Beer comes straight up out of a keg coupler, and there is a shelf close above, so the line has to turn to the side. Design the tube that does it.

Datum: the sealing face at the coupler's top, on the vertical beer axis. The tube stands in a flange, bored 7.1 mm, that reaches from the face to 4.2 mm above it. A loose union nut holds the flange down. It has a 16.5 mm hole, is 14.5 mm long, and must be threaded over the finished tube from the hose end. The hose has a 6 mm bore and goes on by hand. There is 50 mm of height above the face. Beer at 3 bar, 7 bar at worst, with line cleaner; hoses get tugged. 20,000 a year.

A bent tube gives a smooth way for beer, with no joint inside the turn. It is stainless 304, 7 mm outside and 4.4 mm inside, which fits the flange's bore and can be welded there.

The bend has a centreline radius of 17 mm, about 2.4 diameters. That is gentle enough to bend without crushing the bore, and the nut can pass round it. The horizontal leg lies 28 mm above the sealing face, so the top is at 31.5 mm, inside the 50 mm allowed. An 11 mm straight end below the bend holds the flange.

The other end reaches 33.5 mm to the side. Its last 13.6 mm carry four turned barbs, with 7 mm crests to grip the 6 mm hose and 6 mm roots. The wall under the roots is still 0.8 mm; at 7 bar the hoop stress there is about 2 MPa.

The part in CadQuery (millimetres):

```python
"""Beer elbow."""

import cadquery as cq

TUBE_D, TUBE_BORE, BARB_ROOT, BARB_L, BARB_LAND, BARBS = 7, 4.4, 6, 3.4, 1, 4
ELBOW_H = 28
ELBOW_L = 33.5
ELBOW_R = 17


def revolved(points):
    """A profile of (r, z) points about Z."""
    return cq.Workplane("XZ").polyline(points).close().revolve(360, (0, 0, 0), (0, 1, 0))


def barbs(end):
    """(r, z) from the last barb's crest to the tip of a hose tail."""
    tooth = [(TUBE_D / 2, -BARB_L), (BARB_ROOT / 2, -BARB_LAND), (BARB_ROOT / 2, 0)]
    return [(r, end - i * BARB_L + z) for i in reversed(range(BARBS)) for r, z in tooth]


path = (
    cq.Workplane("XZ")
    .lineTo(0, ELBOW_H - ELBOW_R)
    .tangentArcPoint((ELBOW_R, ELBOW_H), relative=False)
    .lineTo(ELBOW_L, ELBOW_H)
)
tail = (
    revolved([*barbs(ELBOW_L), (TUBE_D, ELBOW_L), (TUBE_D, ELBOW_L - BARBS * BARB_L)])
    .rotate((0, 0, 0), (0, 1, 0), 90)
    .translate((0, 0, ELBOW_H))
)

result = (
    cq.Workplane("XY")
    .circle(TUBE_D / 2)
    .circle(TUBE_BORE / 2)
    .sweep(path)
    .cut(tail)
)
```
